- Hard inside of a small roller on a mecanum wheel. It turns freely on a fixed pin and carries a soft tread.
- All along the roller's axis from its middle, in mm.
- Pin: steel, 2.9 across, narrowed to 2.2 at the tip that goes in first, unlubricated.
- Lugs hold the pin, with faces at ±22.2. Each has a half ring, 0.5 high, open to one side, with an inner radius of 2.65 at its foot and flanks that lean out at 40° to the lug's face. The core should rest in it, in line with the pin's hole, until the pin is in.
- Tread: from −19.3 to 19.3, radius about 7.3 near its ends. It must not creep sideways.
- Load: 32 N across the axis.
- Dust and hair from classroom floors.
- 36,000 a year.

Running dry on steel points to acetal, which slides well without grease, and 36,000 a year points to moulding. The pressure is low: 32 / (2.9 × 44) = 0.25 MPa on average.

The bore is 3.15 mm, 0.25 over the pin, so a little dust doesn't lock it. Both mouths open by 0.35 mm to lead the pin in.

Under the tread the core is 8.4 mm across. At each end a collar of 11.4 mm, 2 thick, stands 1.5 mm above that and traps the tread endwise. A shallow groove runs round each collar.

Beyond the collars, short cones lead the core between the lugs. They end at 4.9 mm across, 0.2 mm inside the foot of the half rings. As the flanks lean, the gaps to the lugs add to that: midway between the lugs the core sinks by 0.2 + 0.2 / tan 40° = 0.44 mm, and if it lies against one lug, its other end sinks by 0.2 + 0.4 / tan 40° = 0.68 mm. So the rings hold the bore only roughly in line with the holes, and the pin does the rest: its tip reaches 1.1 + 0.68 = 1.78 mm from the bore's axis, inside the mouth's radius of 1.92 mm, and lifts the core as it goes in. The core is 44 mm long, which leaves 0.2 mm to each lug.

The part in CadQuery (millimetres):

```python
"""Roller core."""

import math
import cadquery as cq

TREAD_HALF = 19.3
CORE_D, COLLAR_D, COLLAR_T, COLLAR_GROOVE, STUB_D, STUB_L = 8.4, 11.4, 2, 0.3, 4.9, 0.7
ROLLER_BORE = 3.15
LEAD_IN = 0.35
FLANK = math.tan(math.radians(40))  # slope of the end cones, 40° to the lug's face like the half rings' flanks


def lathe_section(points):
    """A section (r, z) to revolve about Z."""
    return cq.Workplane("XZ").polyline(points).close()


r, bore, collar, groove = COLLAR_D / 2, ROLLER_BORE / 2, TREAD_HALF + COLLAR_T, TREAD_HALF + COLLAR_T / 2
end = collar + STUB_L
half = [(CORE_D / 2, TREAD_HALF), (r, TREAD_HALF), (r, groove - COLLAR_GROOVE), (r - COLLAR_GROOVE, groove), (r, groove + COLLAR_GROOVE), (r, collar - 0.3), (r - 0.3, collar),
        (STUB_D / 2 + STUB_L / FLANK, collar), (STUB_D / 2, end), (bore + LEAD_IN, end), (bore, end - LEAD_IN)]
core = lathe_section([*half, *[(x, -z) for x, z in half[::-1]]]).revolve(360, (0, 0, 0), (0, 1, 0))

result = core
```
